Staff open the relay boxes of an indoor switchboard by hand, with a knob that turns a cam behind the door's 2 mm sheet. The knob turns in a 16 mm hole, which has a notch out to 11 mm radius that gives a 3 mm wide stop 100° of travel; the cam is 4 mm thick, lies 27 to 31 mm behind the door's face, has a sleeve round the stem that reaches forward to 0.2 mm behind the sheet and so keeps the knob from sliding out, and has a square socket that narrows from 8.06 to 7.99 mm, into which the knob is pushed from the front and must stay without a screw. Fingers may apply 1 N m, the grip should show from a distance whether the door is locked, an instrument's bezel begins 50 mm left of the axis and the door ends 53 mm to its right, and 1,200 knobs are needed a year.

At 1,200 a year a small injection mould pays, and it makes grip, bearing, stop and stem in one piece. PA6 with 30 % glass keeps the wedged stem stiff.

The grip is a bar 50 mm long that stands 24 mm out from the door. Fingers need 1,000 / 50 = 20 N at each end for 1 N m, and its direction shows the lock's position. A 32 mm disc covers the notch, and a 15.75 mm journal runs in the 16 mm hole.

The stop reaches 10.5 mm from the axis. It takes 1,000 / 9.25 = 108 N, or 18 MPa over its 2 x 3 mm root.

The square stem tapers by 0.5° a side and is 0.09 mm larger than the cam's socket, so it wedges there. A hole up its middle leaves walls of 2 to 2.7 mm, since a solid stem would sink. All shapes draw along the axis, so the mould needs no slides.

The model, in CadQuery:

```python
"""Lock knob."""

import cadquery as cq

SHEET = 2  # thickness of the door's sheet
MOULDED_TIGHT = 0.09
DRAFT = 1
FRAME_Y = 25
LOCK_HOLE = 16
LUG_W = 3
LUG_R = 10.5
BEHIND = cq.Plane(origin=(0, 0, -SHEET), xDir=(1, 0, 0), normal=(0, 0, -1))


def turned(profile):
    """A profile of (diameter, length along the axis), revolved."""
    return (
        cq.Workplane("XZ")
        .polyline([(d / 2, z) for d, z in profile])
        .close()
        .revolve(360, (0, 0, 0), (0, 1, 0))
    )


def lock_square():
    """The knob's stem, which wedges in the cam."""
    side = 8.5 + MOULDED_TIGHT
    square = cq.Sketch().rect(side, side).vertices().fillet(1)
    return cq.Workplane(BEHIND).placeSketch(square).extrude(FRAME_Y + 4, taper=DRAFT / 2)


journal = LOCK_HOLE - 0.25
collar = turned(
    [(0, 3), (26, 3), (32, 1.5), (32, 0), (journal, 0), (journal, -SHEET - 0.2), (0, -SHEET - 0.2)]
).edges(">Z").fillet(4)

lug = cq.Workplane("XY", origin=(0, 0, -SHEET)).box(LUG_R, LUG_W, SHEET, centered=(False, True, False))

grip = (
    cq.Workplane("XY", origin=(0, 0, 1))
    .slot2D(50, 5.5)
    .extrude(23, taper=2 * DRAFT)
    .edges(">Z")
    .fillet(1.5)
)

bore = turned(
    [(0, 0), (3.2, 0), (4, -FRAME_Y - SHEET - 4), (0, -FRAME_Y - SHEET - 4)]
).edges(">Z").fillet(1)

result = collar.union(lug).union(grip).union(lock_square()).cut(bore)
```
